On the front of the spectacles, a clip-on rests against two fixed plastic fingers, each of which needs a soft cover that stays on without glue. With heights taken from the finger's tip, the finger is 1.8 mm wide and 3.2 mm deep and straight up to 7.4 mm, where it bends away; near the tip a barb widens it to 2.4 mm at a height of 1.2 mm. A domed cap presses the spectacle lens against the cover's rear with up to 1.9 N, at heights of 3.3 to 5.0 mm, and the lens must bear on a flat face that resists rocking. The bar above has its back 0.8 mm in front of the finger's, and rims 1 mm proud must clear it; 400,000 a year, in contact with sweat and sun cream.

Rocking is resisted by the length of flat face above and below the cap, so the pad covers the finger's whole straight part. It is 8.2 mm long, 0.8 mm of which is its floor. The lower edge is rounded by 0.8 mm, which leaves 7.4 mm of flat.

It is compression moulded in silicone, which grips the lens without marking it. The pocket is 1.6 × 3.0 mm, 0.2 mm under the finger each way, so it holds by stretch. The lowest 1.2 mm of the pocket widens to 2.2 mm, and the barb locks behind that step.

The wall behind the finger is 0.8 mm. With the finger's own 0.8 mm step, less the 0.1 mm by which the pocket is tight on that side, the lens sits 1.5 mm behind the bar and a 1 mm rim clears. The mouth is chamfered by 0.2 mm to start over the barb.

CAD program (CadQuery, mm):

```python
"""Jaw pad. The floor of its pocket lies on z = 0."""

import cadquery as cq

JAW_Z = 27
JAW_KNEE = 34.4
JAW_W = 1.8
JAW_T = 3.2
BARB, BARB_H = 0.3, 1.2  # keeps the pad on
TIP_BEVEL = 0.2
SOFT_TIGHT = 0.2
PAD_WALL = 0.8
PAD_W, PAD_T = JAW_W + BARB - SOFT_TIGHT + 2 * PAD_WALL, JAW_T - SOFT_TIGHT + 2 * PAD_WALL
PAD_DEPTH = JAW_KNEE - JAW_Z

pad = (
    cq.Workplane("XY", origin=(0, 0, -PAD_WALL))
    .rect(PAD_W, PAD_T)
    .extrude(PAD_WALL + PAD_DEPTH)
    .edges("|Z")
    .fillet(1)
    .faces("<Z")
    .edges()
    .fillet(PAD_WALL)
)

pocket = cq.Workplane("XY").rect(JAW_W - SOFT_TIGHT, JAW_T - SOFT_TIGHT).extrude(PAD_DEPTH)
pocket_rim = cq.selectors.BoxSelector(
    (-JAW_W / 2, -JAW_T / 2, PAD_DEPTH - 0.1),
    (JAW_W / 2, JAW_T / 2, PAD_DEPTH + 0.1),
)
pad = pad.cut(pocket).edges(pocket_rim).chamfer(TIP_BEVEL)

barb_room = (
    cq.Workplane("XY")
    .rect(JAW_W + 2 * BARB - SOFT_TIGHT, JAW_T - SOFT_TIGHT)
    .extrude(BARB_H)
)
pad = pad.cut(barb_room)

result = pad
```
